Three large bearings sit in one row across a robot's shoulder. If the last reducer is screwed up hard against its housing, the row may be squeezed endwise. The fitter measures the gap left under the reducer's flange, nominally 0.5 mm, and something must fill it.

The flange is 400 mm across, on a body of 328 mm that passes into the housing. Twenty-four M12 screws on a 354 mm circle clamp the joint, with about 70 kN each. The joint passes 11,000 N m by friction, so the filling must not creep or crumble. Grease is sealed elsewhere. One per robot, 400 robots a year, and each gap is a little different.

Since every gap differs, I make one flat outline that can be cut from shim stock of several thicknesses. The drawn thickness is 0.5 mm, and the fitter picks the one that fits.

A full ring supports the flange evenly. Loose pieces at the screws would let it bend between them. The bore is 329 mm, 1 mm over the body. The outside is 390 mm, so no thin edge sticks out past the flange. The 24 holes are 13.5 mm, to clear the M12 screws.

About 31,000 mm² remain under 24 × 70 = 1,680 kN, which is 54 MPa. Stainless 304 carries that without creeping, and it doesn't rust in the joint. The torque needs 11,000 / 0.177 = 62 kN of friction, a small part of the clamping force.

Laser cutting needs no tool and handles thin stock well.

The model, in CadQuery:

```python
"""Case shim."""

import cadquery as cq

SHOULDER_FLANGE = 400
SHOULDER_BODY = 328
SHOULDER_CIRCLE = 354
J3_BOLTS = 24
SHIM = 0.5

d = SHOULDER_FLANGE - 10
hole = SHOULDER_BODY + 1
t = SHIM

result = (
    cq.Workplane("XY")
    .circle(d / 2)
    .circle(hole / 2)
    .extrude(t)
    .faces(">Z")
    .workplane(origin=(0, 0, t))
    .polarArray(SHOULDER_CIRCLE / 2, 0, 360, J3_BOLTS)
    .hole(13.5)
)
```
